- Holds a drone's airspeed probe clear of the nose and leads its two hoses inside.
- Datum: the centre of an 8.2 mm vertical hole in the nose, at the outer surface.
- The surface rises about 16° towards the rear and falls away to the right. The nose is a shell 1.5 thick.
- Probe: a 6 mm steel tube on an axis that passes 36 above the datum and points forward, 7° below the aircraft's long axis. Its rear end is 8 ahead of the datum, measured along that axis.
- Two hoses, 2.5 mm outside, push on nipples side by side at the tube's rear, turn down and pass through the hole.
- Air load: under 1 N at 25 m/s. Crews will also catch it with their sleeves.
- Rain and sun.
- Annual need: 300 pieces.

The hoses must turn from level to vertical inside a slim strut. That calls for a hollow wider than its entrances, which a mould could not release in one piece. PA12 powder printing makes it directly.

The strut is an oval about 25 mm long and 13 mm thick, to part the air. A streamlined head up to 24 mm across sits on the probe's axis. It holds the tube in a 6.1 mm bore for 19 mm, about three diameters, which keeps the probe's direction true once it is glued.

Behind the tube is a round chamber 12 mm across and 7 mm wide for the bend. A 5.5 mm channel leads down from it, just wide enough for two 2.5 mm hoses side by side.

The foot is cut to the nose's surface for bonding. An 8 mm peg passes through the hole and ends 9 mm below the surface. It locates the mast and helps against the side force of a knock; in so thin a skin, the bonded foot must take the tilting.

CAD program (CadQuery, mm):

```python
"""Pitot mast. x aft, y right, z up; the origin is on the hole's axis, about 2 below the datum at the nose's surface."""

import math
import cadquery as cq

BOND = 0.1  # glue line
SEAM_DRAFT = math.tan(math.radians(1.5))
POD_ROWS = [(0, -5, 9, 7, 2, 2), (5, -11, 18, 12, 2, 2), (18, -20, 29, 21, 2.1, 3), (48, -32, 45, 33, 2.2, 4), (110, -47, 68, 47, 2.3, 8),
            (180, -60, 89, 57, 2.4, 13), (230, -64, 103, 61, 2.5, 17), (275, -66, 122, 62, 2.5, 21), (325, -66, 133, 63, 2.6, 24), (385, -64, 135, 63, 2.6, 25),
            (440, -61, 125, 62, 2.6, 25), (472, -58, 108, 61, 2.6, 24), (500, -55, 92, 59, 2.6, 22), (560, -49, 81, 55, 2.5, 17), (640, -40, 65, 47, 2.3, 10),
            (720, -34, 51, 38, 2.2, 6), (790, -32, 42, 32, 2.1, 4), (848, -31, 36, 29, 2, 2)]
MAST = (188, 20, 86)
MAST_HIGH = 50
PITOT_Z = 38
PITOT_DROOP = 7
PITOT_D = 6
PITOT_SEAT = 8


def row_at(rows, s):
    """The row at station s, on curves that pass through the given rows and never overshoot them."""
    rates = [[(v - u) / (b[0] - a[0]) for u, v in zip(a, b)] for a, b in zip(rows, rows[1:])]
    slopes = [rates[0], *([2 * p * q / (p + q) if p * q > 0 else 0 for p, q in zip(a, b)] for a, b in zip(rates, rates[1:])), rates[-1]]
    k = min(max(sum(r[0] <= s for r in rows) - 1, 0), len(rows) - 2)
    h = rows[k + 1][0] - rows[k][0]
    t = (s - rows[k][0]) / h
    return [(1 + 2 * t) * (1 - t) ** 2 * a + t * (1 - t) ** 2 * h * p + t * t * (3 - 2 * t) * b + t * t * (t - 1) * h * q
            for a, b, p, q in zip(rows[k], rows[k + 1], slopes[k], slopes[k + 1])]


def stations(rows, a, b, step):
    """Stations from a to b: the rows' own, and more where those lie over a step apart."""
    given = [a, *(r[0] for r in rows if a + 2 < r[0] < b - 2), b]
    return [p + (q - p) * i / n for p, q in zip(given, given[1:]) for n in [math.ceil((q - p) / step)] for i in range(n)] + [b]


def inset_row(rows, x, wall):
    row, before, after = (row_at(rows, x + d) for d in (0, -0.5, 0.5))
    for i, sign in ((1, 1), (2, -1), (3, -1)):
        row[i] += sign * wall * math.hypot(1, after[i] - before[i])
    return row


def oval(x, z0, z1, half, n, mid, lean, side=1):
    """One side of a section, from the keel to the crown. It leans away from the centre plane, for draft."""
    fine = []
    for k in range(-200, 201):
        t = k * math.pi / 400
        y, rise = half * abs(math.cos(t)) ** (2 / n) * (abs(k) < 200), abs(math.sin(t)) ** (2 / n)
        high = z1 - mid - lean * y if k > 0 else z0 - mid + lean * y
        fine.append(cq.Vector(x, side * y, mid + high * rise))
    run = [0]
    for a, b in zip(fine, fine[1:]):
        run.append(run[-1] + (b - a).Length)
    points = [fine[0]]
    for k in range(1, 14):
        s = run[-1] * k / 14
        i = sum(r <= s for r in run) - 1
        points.append(fine[i] + (fine[i + 1] - fine[i]) * ((s - run[i]) / (run[i + 1] - run[i])))
    points.append(fine[-1])
    ways = [cq.Vector(0, side * sign, lean) * (run[-1] / 14) for sign in (1, -1)]
    return cq.Edge.makeSpline(points, tangents=ways, parameters=list(range(15)), scale=False)


def pod(wall, a, b, step=35):
    """A smooth body through the pod's rows from x = a to b, less a wall."""
    wires = []
    for x in stations(POD_ROWS, a, b, step):
        row = inset_row(POD_ROWS, x, wall)
        wires.append(cq.Wire.assembleEdges([oval(*row, SEAM_DRAFT), oval(*row, SEAM_DRAFT, -1)]))
    return cq.Workplane(obj=cq.Solid.makeLoft(wires))


def strut(rows):
    """A streamlined strut through rows of (z, sweep, chord, thickness)."""
    sections = [row_at(rows, z) for z in stations(rows, rows[0][0], rows[-1][0], 10)]
    wires = [cq.Wire.makeEllipse(chord / 2, thick / 2, cq.Vector(sweep, 0, z), cq.Vector(0, 0, 1), cq.Vector(1, 0, 0))
             for z, sweep, chord, thick in sections]
    return cq.Workplane(obj=cq.Solid.makeLoft(wires))


droop = math.radians(PITOT_DROOP)
pitot_up = (-math.sin(droop), 0, math.cos(droop))
PITOT_FRAME = cq.Plane((0, 0, PITOT_Z), pitot_up, (-math.cos(droop), 0, -math.sin(droop)))  # on the mast, z forward along the tube

skin = pod(-BOND, 150, 230).translate((-MAST[0], -MAST[1], -MAST[2]))
fairing = (
    cq.Workplane(cq.Plane((0, 0, PITOT_Z), pitot_up, (0, -1, 0)))
    .moveTo(4, -15)
    .spline([(MAST_HIGH - PITOT_Z, -3), (9, 13), (4.5, 27)], includeCurrent=True)
    .lineTo(0, 27)
    .lineTo(0, -15)
    .close()
    .revolve(360, (0, 0), (0, 1))
)

result = (
    strut([(-12, 0, 28, 15), (12, 0, 25, 13), (PITOT_Z, -1, 25, 13)])
    .union(fairing)
    .cut(skin)
    .union(cq.Workplane("XY", origin=(0, 0, -7)).circle(8 / 2).extrude(15))
    .cut(cq.Workplane("XY", origin=(0, 0, -7)).circle(5.5 / 2).extrude(PITOT_Z + 9))  # for the two hoses
    .cut(cq.Workplane(PITOT_FRAME).circle(5.5 / 2).extrude(PITOT_SEAT))
    .cut(cq.Workplane("XZ", origin=(-1, 0, PITOT_Z - 2)).circle(12 / 2).extrude(3.5, both=True))
    .cut(cq.Workplane(PITOT_FRAME).workplane(offset=PITOT_SEAT).circle((PITOT_D + BOND) / 2).extrude(28 - PITOT_SEAT))
)
```
